A tank door needs a replaceable seal that goes on without glue. It sits on the cover's rim and is pressed outward against a flange.

Datum: the rim's outer face. The rim is an oval of 484 x 384 mm, 4.76 mm thick, and flat for 17.5 mm in from its edge. When the door is clamped by hand, the flange's underside is 11.5 mm above the datum. The flange has an opening of 440 x 340 mm and is flat well beyond the rim. The cover may sit 3 mm off centre. Outside the rim you have 5 mm.

The clamp gives 7.1 kN in all. At 3 bar the contents add more than 35 kN, with no stop to limit the squeeze. Wine, beer, milk and wash water, up to 50 °C. The seal must come off for cleaning. 2,000 a year, plus spares.

The ring is food-grade silicone of 60 Shore A, compression moulded in one piece, so it has no joint to leak or hold dirt.

A U section wraps the rim, with 5 mm of rubber above, 4 below and 3.5 outside. Its slot is 17 mm deep and 4.36 mm wide, so it pinches the 4.76 mm rim. The ring is made 2.5% small, and that stretch holds it on.

Sealing is done by a half-round bead of 8 mm radius on the upper leg, 8 mm in from the rim's edge. Its inner side clears the opening by 6 mm, so 3 mm off centre does no harm. Free height is 13 mm; closing to 11.5 squeezes it 1.5 mm. The clamp spreads 7,100 N over 1,318 mm, or 5.4 N/mm, which I estimate is only just enough.

At 3 bar I expect 3.9 mm of squeeze, about 30%. The broad bead is there for that, and it needs testing.

The model, in FreeCAD:

```python
"""Gasket as it sits on the rim, stretched 2.5%. The ring is moulded that much smaller than drawn here."""

import math

import FreeCAD as App
import Part
from FreeCAD import Vector

PLATE = 4.76
RIM = (484, 384)  # lies behind the flange
SEAL_W, SEAL_UPPER, SEAL_LOWER, SEAL_BACK, SEAL_R = 17, 5, 4, 3.5, 3
SEAL_SLOT = PLATE - 0.4  # pinches the rim
BEAD_R = 8
BEAD_IN = 8


def oval(size):
    return Part.Wire(Part.Ellipse(Vector(0, 0, 0), size[0] / 2, size[1] / 2).toShape())


def gasket_form():
    """The gasket before its slot is cut."""
    edge = RIM[0] / 2
    inner, outer = edge - SEAL_W, edge + SEAL_BACK
    bottom = -SEAL_SLOT - SEAL_LOWER
    bead = edge - BEAD_IN
    mid = SEAL_R * math.sqrt(0.5)

    def line(x1, z1, x2, z2):
        return Part.LineSegment(Vector(x1, 0, z1), Vector(x2, 0, z2)).toShape()

    def arc(x1, z1, x2, z2, x3, z3):
        return Part.Arc(Vector(x1, 0, z1), Vector(x2, 0, z2), Vector(x3, 0, z3)).toShape()

    x, low, high = outer - SEAL_R, bottom + SEAL_R, SEAL_UPPER - SEAL_R
    profile = Part.Wire([
        line(inner, bottom, x, bottom),
        arc(x, bottom, x + mid, low - mid, outer, low),
        line(outer, low, outer, high),
        arc(outer, high, x + mid, high + mid, x, SEAL_UPPER),
        line(x, SEAL_UPPER, bead + BEAD_R, SEAL_UPPER),
        arc(bead + BEAD_R, SEAL_UPPER, bead, SEAL_UPPER + BEAD_R, bead - BEAD_R, SEAL_UPPER),
        line(bead - BEAD_R, SEAL_UPPER, inner, SEAL_UPPER),
        line(inner, SEAL_UPPER, inner, bottom),
    ])
    return oval(RIM).makePipeShell([profile], True, True)


gasket = gasket_form().cut(Part.Face(oval(RIM)).extrude(Vector(0, 0, -SEAL_SLOT)))

result = gasket
Part.show(result)
```
